The robot's lower arm link is a closed shell round two gearboxes, 390 mm from pivot to pivot, split at its middle plane into equal halves. Design one.

Sizes in mm. From the middle plane, each box's side lies at 33, a 72 pivot bearing ends at 40 and a yoke passes at 43. In each box's axes, turned 16° from the pivot line, it ends at x=48, is rounded to 39 below the pivot and reaches y=59 above. Two motors, 32 across, lie at y=39, 18 either side of the plane, and end at x=164. M4 threads lie at (-33,27), (41,-14), (41,17) and (14,50), 6 mm dowels at (41,1.5) and (-33,39).

The link bends with 255 Nm, 295 Nm at peak. A 56 x 16 strain sensor, range 250 microstrain, with M4 threads 40 apart, sits inside at mid-length. There a harness splitter, 16 x 16 and 76 long, with an M4 thread in each end, also stands across the link, 10.5 from the pivot line on the -y side. On the folded arm +y points down. Two M16 sockets and one M12 fitting pass the wall. Rain. 120 a year.

I mill the half hollow from 6061 plate. Both 72 mm bearing seats are bored in one set-up, because their parallelism decides whether the joints run freely. A casting would need a pattern and the same boring.

Over the boxes the half is a 9 mm cheek, from 33 to 42 mm, which leaves 1 mm to the yoke. The bearing sits 7 mm deep in it. Between the boxes it becomes a shell with 3 mm edges and a 4 mm face, and 4 mm of air beside the motors.

The waist is 55 mm high. Two halves together have I = 420,000 mm⁴, so 295 Nm gives 19 MPa, before the small screw holes. That is little for 6061, but the sensor likes this wall: on its inner face it reads about 0.85 microstrain per Nm, which just fills the range at peak.

Screws are counterbored from outside and the dowels locate the boxes. The holes for sockets and sensor go in from the edges, in a jig.

Bare joints would let rain in: the shell stops 0.2 mm short of each box's end, and the halves meet without a gasket. So both joints are filled on assembly with a sealing compound that stays elastic. A thin film of it also goes under the cheeks, clear of the bearing seats. Whoever opens the link must clean these faces and seal them anew.

An M4 drain hole lies at both ends of the +y edge, at x=56 in each box's axes and 30 mm from the middle plane. With the arm folded, the hollow is 16 mm deeper beside the boxes than at the waist, so a hole at the waist would leave water standing round the motors. These holes, with their screws out and the robot level, leave 1.4 mm at the deepest spot, just below the motors. A screw 5 mm long shuts each, and ends 2 mm clear of the motor.

The model, in CadQuery:

```python
"""Link half."""

import math
import cadquery as cq

CENTRES = 39
BOX_R = 39
BOX_END = 48
CAP_X = -33
BOX_DOWEL = (41, 1.5)
TWIN_BOX_Z = 33
TWIN_SCREWS, TWIN_DOWELS = [(-33, 27), (41, -14), (41, 17), (14, 50)], [BOX_DOWEL, (CAP_X, CENTRES)]
STAGE_D = 72
CARRIER_Z = 31
CARRIER_W = 9
LINK_L, LINK_Y, WAIST, LINK_WALL, WORM_SLANT, FRONT_SLANT, BACK_SLANT, BACK_AT = 390, 42, 27.5, 3, 16, 5, 13, 56.5
GLAND_U, GLAND_Z, SPLITTER, DRAIN_SCREW = 85, 24, (LINK_L / 2, -10.5), (56, 30)  # the drain's x in each box's axes, and its height over the middle plane
FIRING_PLUG = (66, 9)
GAUGE_Z = 10
GAUGE_SCREWS = [(-20, 0), (20, 0)]
SEAT = 0.01
CLEARANCE = {2: 2.4, 3: 3.4, 4: 4.5, 5: 5.5, 6: 6.6, 8: 9, 16: 17}
DIRECTIONS = {"+Y": (0, 1, 0), "-Y": (0, -1, 0), "+Z": (0, 0, 1), "-Z": (0, 0, -1)}
CENTRE = [(0, 0)]


def turn(point, angle):
    """A point, with its corner radius if it has one, turned about the origin."""
    c, s = math.cos(math.radians(angle)), math.sin(math.radians(angle))
    return (point[0] * c - point[1] * s, point[0] * s + point[1] * c, *point[2:])


def spots(way, level, points=CENTRE):
    """Places on a face that looks along way; points are in the two other axes."""
    k = "XYZ".index(way[1])
    return [cq.Location(cq.Plane((*p[:k], level, *p[k:2]), (1, 0, 0), DIRECTIONS[way])) for p in points]


def outline(corners, z):
    """A closed wire at height z through corners (x, y) or (x, y, radius)."""
    points, runs = [cq.Vector(c[0], c[1], 0) for c in corners], []
    for k, corner in enumerate(corners):
        here = points[k]
        if len(corner) < 3:
            runs.append((here, None, here))
            continue
        radius = corner[2]
        back, on = (points[k - 1] - here).normalized(), (points[(k + 1) % len(points)] - here).normalized()
        half = back.getAngle(on) / 2
        leg = radius / math.tan(half)
        crown = here + (back + on).normalized() * (radius / math.sin(half) - radius)
        runs.append((here + back * leg, crown, here + on * leg))
    wire = cq.Workplane("XY", origin=(0, 0, z)).moveTo(runs[-1][2].x, runs[-1][2].y)
    for start, crown, end in runs:
        wire = wire.lineTo(start.x, start.y)
        if crown is not None:
            wire = wire.threePointArc((crown.x, crown.y), (end.x, end.y))
    return wire.close()


def pad(corners, lo, hi):
    return outline(corners, lo).extrude(hi - lo)


def countersunk(body, places, m, depth):
    return body.pushPoints(places).cskHole(CLEARANCE[m], 2.24 * m, 90, depth)  # ISO 10642 head


def counterbored(body, places, m, depth, head):
    return body.pushPoints(places).cboreHole(CLEARANCE[m], 1.5 * m + 2, head, depth)


def box_front(x, r=BOX_R):
    slant = math.radians(WORM_SLANT + FRONT_SLANT)
    return (x, x * math.tan(slant) - r / math.cos(slant))


def box_back(x, inset=0):
    return (x, BACK_AT - inset + x * math.tan(math.radians(WORM_SLANT - BACK_SLANT)))


BOX_OUTLINE = [(*box_front(-BOX_R), BOX_R), box_front(BOX_END), box_back(BOX_END), (*box_back(-BOX_R), 8)]


def near(points):
    return [turn(p, -WORM_SLANT) for p in points]


def far(points):
    return [(LINK_L - p[0], *p[1:]) for p in near(points)]


def waist_corner(point, slope, y):
    x0, y0 = near([point])[0]
    return (x0 + (y - y0) / math.tan(math.radians(slope)), y, 80)


def link_outline(front, back, inset=0):
    """The dog-bone between an end's front and back corners and their mirror images."""
    half = [waist_corner(box_back(0, inset), -BACK_SLANT, WAIST - inset), *near([back, front]), waist_corner(box_front(0, BOX_R - inset), FRONT_SLANT, inset - WAIST)]
    return half + [(LINK_L - c[0], *c[1:]) for c in half[::-1]]


NEAR_FRONT = cq.Location((0, 0, 0), (0, 0, 1), FRONT_SLANT)
FAR_FRONT = cq.Location((LINK_L, 0, 0), (0, 0, 1), -FRONT_SLANT)
LINK_PLUGS = [NEAR_FRONT * spots("-Y", -BOX_R, [(GLAND_U, GLAND_Z)])[0],
              FAR_FRONT * spots("-Y", -BOX_R, [(-GLAND_U, GLAND_Z)])[0]]
SMALL_LINK_PLUG = NEAR_FRONT * spots("-Y", -BOX_R, [FIRING_PLUG])[0]
GAUGE_HOLES = spots("+Y", WAIST, [(LINK_L / 2 + x, GAUGE_Z + z) for x, z in GAUGE_SCREWS])
DRAINS = [cq.Location((*end([box_back(DRAIN_SCREW[0])])[0], DRAIN_SCREW[1]), (0, 0, 1), slant) * spots("+Y", 0)[0]
          for end, slant in ((near, -BACK_SLANT), (far, BACK_SLANT))]

shell, room, inner = BOX_END + 0.2, BOX_END + 3, BOX_R - LINK_WALL  # sealing compound fills the 0.2
plate = pad(link_outline(BOX_OUTLINE[0], BOX_OUTLINE[3]), TWIN_BOX_Z, LINK_Y).faces(">Z").edges().chamfer(1)
p = (
    pad(link_outline(box_front(shell), box_back(shell)), 0, TWIN_BOX_Z)
    .union(plate)
    .cut(pad(link_outline(box_front(40, inner), box_back(40, LINK_WALL), LINK_WALL), 0, TWIN_BOX_Z))
    .cut(pad(link_outline((*box_front(room, inner), 9), (*box_back(room, LINK_WALL), 9), LINK_WALL), TWIN_BOX_Z, LINK_Y - 4))
)
pivots = spots("-Z", TWIN_BOX_Z, [(0, 0), (LINK_L, 0)])
p = p.pushPoints(pivots).cskHole(STAGE_D + SEAT, STAGE_D + SEAT + 1, 90, CARRIER_Z + CARRIER_W - TWIN_BOX_Z)  # slides over the 6811 bearings by hand
p = p.pushPoints(pivots).hole(STAGE_D - 4, LINK_Y - TWIN_BOX_Z)
p = counterbored(p, spots("+Z", LINK_Y, near(TWIN_SCREWS) + far(TWIN_SCREWS)), 4, LINK_Y - TWIN_BOX_Z, 4.5)
p = p.pushPoints(spots("-Z", TWIN_BOX_Z, near(TWIN_DOWELS) + far(TWIN_DOWELS))).cskHole(6.05, 7.05, 90, 6)
p = countersunk(p, spots("+Z", LINK_Y, [SPLITTER]), 4, 4)
p = p.pushPoints(LINK_PLUGS).hole(16.2, LINK_WALL + 1)  # M16 panel connectors
p = p.pushPoints([SMALL_LINK_PLUG]).hole(12.2, LINK_WALL + 1)  # M12: the firing line's plug on the right, a breather on the left
p = countersunk(p, GAUGE_HOLES, 4, LINK_WALL)
p = p.pushPoints(DRAINS).hole(4, LINK_WALL + 1)  # M4, where the hollow is deepest on the folded arm

result = p
```
